Each drive wheel of an 11 kg robotic mower hangs on one of these mounts, outside a sealed plastic tub. Distances run outward along the axle from the tub's seating face; mm.

- Tub: bore 67, four holes for 3.9 mm screws on a 62 square, an O-ring 67 × 2 at the bore's mouth
- Gearmotor: hangs inside on a steel plate, 62 across and 3 thick, with four 3.4 mm holes on a circle of 51; the plate lies against the mount's inner face
- Shaft: 12 mm, through the middle
- Bearing 6001 (28 × 8), to sit as near the wheel as possible
- Lip seal 12 × 28 × 5 outside the bearing
- Wheel: inner face at 29, middle of the tread at 49
- Torque up to 10 N m; 324 N on the tread when the mower lands on one wheel
- Wet grass and hose water outside; 20,000 a year

The landing load decides the layout: 324 N at 49 mm tips the mount with 16 N m. A flange 76 mm square spreads that over the four tub screws, and the lower two are then pulled with about 115 N each. Four ribs, 14 high, tie the bearing boss to the corners. The motor's 10 N m adds 57 N of shear per screw.

Glass-filled nylon is stiff enough for this and moulds to shape. The bearing seat is moulded too, at 27.92 for a light press fit.

The bearing enters from inside against a 2.5 mm shoulder at 19, and the seal from outside against the same shoulder. The boss ends at 27, 2 mm short of the wheel.

A ring on the back, 3 deep, enters the tub's bore with up to 0.2 mm of play all round. It centres the unit and surrounds the steel plate. The plate's screws go into blind bosses, so water has no way past them.

CAD program (build123d, mm):

```python
"""Motor mount."""

import math
from build123d import *

WALL = 2.5  # the shoulder between bearing and seal
CHASSIS_WALL = 3
PRESS = 0.08
BIG, SMALL = (3.9, 8, 3.1, 4.4), (2.9, 6, 2.35, 3.4)
MOUNT_SCREW = 31
PLATE_D = 62
PLATE_T = 3
PLATE_PCD = 51
BEARING_Z, BEARING_D, BEARING_W, LIP_SEAL_W = 11, 28, 8, 5
SEAT_R = 33.5  # the bore in the tub that centres the mount


def lean(length, degrees):
    return abs(length) * math.tan(math.radians(degrees))


def circle_of(count, radius, start=0):
    return [(radius * math.cos(a), radius * math.sin(a)) for a in (math.radians(start + 360 * k / count) for k in range(count))]


def board_holes(pitch, at=(0, 0, 0, 0)):
    """The four corners of a rectangle with these pitches: here, where the tub's screws stand."""
    spots = sorted({(i * pitch[0] / 2, j * pitch[1] / 2) for i in (-1, 1) for j in (-1, 1)})
    return [tuple((Pos(*at[:3]) * Rot(Z=at[3]) * Pos(*spot)).position) for spot in spots]


def peg(d, z0, z1, at=(0, 0), draft=0.6):
    """A round boss or core pin, d across at z0, that narrows by its draft toward z1."""
    plane = Plane((*at[:2], z0), z_dir=(0, 0, z1 - z0))
    if not draft:
        return Solid.make_cylinder(d / 2, abs(z1 - z0), plane)
    return Solid.make_cone(d / 2, d / 2 - lean(z1 - z0, draft), abs(z1 - z0), plane)


def block(w, l, z0, z1, at=(0, 0), r=0, draft=1.0):
    """A w x l block with corner radius r at z0, that narrows by its draft toward z1."""
    with BuildPart() as shape:
        with BuildSketch(Plane.XY.offset(z0)), Locations(at[:2]):
            RectangleRounded(w, l, r) if r else Rectangle(w, l)
        extrude(amount=abs(z1 - z0), dir=(0, 0, z1 - z0), taper=draft)
    return shape.part


def rib(start, end, root, z0, z1, draft=0.6):
    """A rib from one point to another, root thick at z0."""
    run = Vector(*end[:2]) - Vector(*start[:2])
    return Pos(*start[:2]) * Rot(Z=math.degrees(math.atan2(run.Y, run.X))) * block(run.length, root, z0, z1, (run.length / 2, 0), draft=draft)


def turned(*profile):
    """The (r, z) outline revolved about z."""
    with BuildPart() as shape:
        with BuildSketch(Plane.XZ):
            Polygon(*profile, align=None)
        revolve(axis=Axis.Z)
    return shape.part


shoulder, size, seat = BEARING_Z + BEARING_W, 2 * MOUNT_SCREW + 14, (BEARING_D - PRESS) / 2
end, corners = shoulder + WALL + LIP_SEAL_W + 0.5, board_holes((2 * MOUNT_SCREW,) * 2)
with BuildPart() as mount:
    add([block(size, size, 0, CHASSIS_WALL, r=7), peg(BEARING_D + 7, 0, end, draft=1)])
    add(turned((PLATE_D / 2 + 0.15, 0), (PLATE_D / 2 + 0.25, -PLATE_T), (SEAT_R - 0.7, -PLATE_T), (SEAT_R - 0.2, -PLATE_T + 0.6), (SEAT_R - 0.15, 0)))  # pilot
    add([peg(SMALL[1] + 0.4, 1, 11, p) for p in circle_of(4, PLATE_PCD / 2)])
    add([rib(a, b, 2, 1, 14) for a, b in zip(circle_of(4, BEARING_D / 2 + 1, 45), circle_of(4, 34, 45))])
    add(turned((0, 0), (BEARING_D / 2 + 0.6, 0), (BEARING_D / 2 + 0.4, BEARING_Z - 1), (seat, BEARING_Z), (seat, shoulder), (11.5, shoulder), (11.4, shoulder + WALL),
               (seat, shoulder + WALL), (seat, end - 0.5), (BEARING_D / 2 + 0.4, end), (0, end)), mode=Mode.SUBTRACT)
    add([peg(SMALL[2] + 0.1, 0, 8.5, p, 0.5) for p in circle_of(4, PLATE_PCD / 2)] + [peg(BIG[3], CHASSIS_WALL, 0, p) for p in corners], mode=Mode.SUBTRACT)

result = mount.part
```
